A spray drone's arm folds sideways through 135° on this fixed half of its hinge, and 8,000 a year are needed. Measured outward from the frame's upright seat, an upright 6 mm pin stands at 37 mm, 16 mm off the arm's axis toward the folding side, and carries the arm's lug, 16 mm high with a 1 mm bush flange above and below; a lock collar with an M50 x 2 thread and a 48 mm bore screws on over the first 15 mm and covers the rest. The seat has a 24 mm hole and four M5 threads, 10 mm deep, on a 17 mm radius at 85, 135, 225 and 275° from the folding side; the rotor's leads and their contacts pass through the middle, and in flight the arm lifts with 225 N at 537 mm.

Thrust loads the seat with 225 N × 537 mm = 121 N m. If the stub heels on its edge, the most loaded screw sees about 1.6 kN, which M5 stainless bears easily.

Almost every surface is round about the arm's axis, so the stub is turned from 6061-T6 bar, then forked and drilled on the mill and anodised. A 23.94 mm spigot centres it in the seat. Behind the thread the head is 47.9 mm, a close slide in the collar's bore, and a 4 mm relief lets the thread run out. The collar's thread is anodised too, and two coats of 25 µm take up about 0.1 mm of pitch diameter, more than a standard fit is sure to leave. The stub's thread is therefore cut 0.2 mm under on its pitch diameter before it is anodised, and its crests with it, to 49.8 mm. About 0.1 mm stays free under the coats.

The end face stands in the pin's plane and is the stop for the open arm. A second face, bevelled 22.5 degrees, stops it at 135. The fork is 18.2 mm wide, which leaves the lug and its flanges 0.2 mm of play. The pin's hole is 0.02 mm tight. Counterbores sink the screw heads to 26 mm from the seat, and the leads run through a 20 mm bore.

The part in OpenSCAD (millimetres):

```openscad
// Hinge stub.

$fn = 96;

CLEARANCE = 5.5;  // M5
ARM_ANGLE = 45;
PIN_AT = 37;
PIN_OFF = 16;
PIN_D = 6;
PIN_FIT = 0.02;
FOLD = 180 - ARM_ANGLE;
KNUCKLE_R = 6.5;
KNUCKLE_BLEND = 6.5;
KNUCKLE_ROOM = 11.5;
LUG_H = 16;
BUSH_T = 1;
LUG_PLAY = 0.2;
CABLE_BORE = 20;
SPIGOT_D = 24;
SPIGOT_L = 4;
SPIGOT_PLAY = 0.06;
LOCK_THREAD = 50;
LOCK_PITCH = 2;
LOCK_LENGTH = 15;
RELIEF_D = 47;
RELIEF_W = 4;
LOCK_PLAY = 0.2;  // off the stub's pitch diameter and crests, for the anodising of both threads
LOCK_BORE = LOCK_THREAD - LOCK_PITCH;
HEAD_D = LOCK_BORE - 0.1;
STUB_SCREW_R = 17;
STUB_SCREW_ANGLES = [85, 135, 225, 275];
STUB_SCREW_SEAT = 26;
STUB_COUNTERBORE = 9;
LEAD_IN = 0.5;
eps = 0.01;

FORK_GAP = LUG_H + 2 * BUSH_T + LUG_PLAY;
THREAD_LEAD = 1.5;
STUB_END = PIN_AT + KNUCKLE_R + 0.5;
STUB_PROFILE = [
    [SPIGOT_D - SPIGOT_PLAY - 2 * LEAD_IN, -SPIGOT_L],
    [SPIGOT_D - SPIGOT_PLAY, LEAD_IN - SPIGOT_L],
    [SPIGOT_D - SPIGOT_PLAY, 0],
    [LOCK_THREAD - 2 * THREAD_LEAD, 0],
    [LOCK_THREAD - LOCK_PLAY, THREAD_LEAD],
    [LOCK_THREAD - LOCK_PLAY, LOCK_LENGTH - 1],
    [HEAD_D, LOCK_LENGTH],
    [RELIEF_D, LOCK_LENGTH],
    [RELIEF_D, LOCK_LENGTH + RELIEF_W],
    [HEAD_D, LOCK_LENGTH + RELIEF_W],
    [HEAD_D, STUB_END]
];

// A solid of revolution from [diameter, place along the axis].
module turned(profile) {
    rotate_extrude()
        polygon([for (p = profile) [p[0] / 2, p[1]]]);
}

// The end of the stub, seen along the pin: open stop, knuckle and folded stop.
module knuckle_outline() {
    reach = LOCK_THREAD;
    back = 3 * LOCK_THREAD;
    bevel = (180 - FOLD) / 2;
    translate([PIN_AT, PIN_OFF])
        offset(r = -KNUCKLE_BLEND) offset(delta = KNUCKLE_BLEND) {
            polygon([[0, 0], [-back, back * tan(bevel)], [-back, -reach], [0, -reach]]);
            circle(KNUCKLE_R);
        }
}

module stub_screw_holes() {
    for (a = STUB_SCREW_ANGLES)
        translate([STUB_SCREW_R * cos(a), STUB_SCREW_R * sin(a), 0]) {
            translate([0, 0, -SPIGOT_L])
                cylinder(d = CLEARANCE, h = STUB_END + SPIGOT_L);
            translate([0, 0, STUB_SCREW_SEAT])
                cylinder(d = STUB_COUNTERBORE, h = PIN_AT + KNUCKLE_R - STUB_SCREW_SEAT + eps);
        }
}

difference() {
    intersection() {
        rotate([90, 0, 90])
            turned(concat([[CABLE_BORE, -SPIGOT_L]], STUB_PROFILE, [[CABLE_BORE, STUB_END]]));
        linear_extrude(2 * LOCK_THREAD, center = true)
            knuckle_outline();
    }
    translate([PIN_AT, PIN_OFF, 0]) {
        cube([2 * KNUCKLE_ROOM, 2 * PIN_OFF, FORK_GAP], center = true);
        cylinder(d = PIN_D - PIN_FIT, h = LOCK_THREAD, center = true);
    }
    rotate([90, 0, 90])
        stub_screw_holes();
}
```
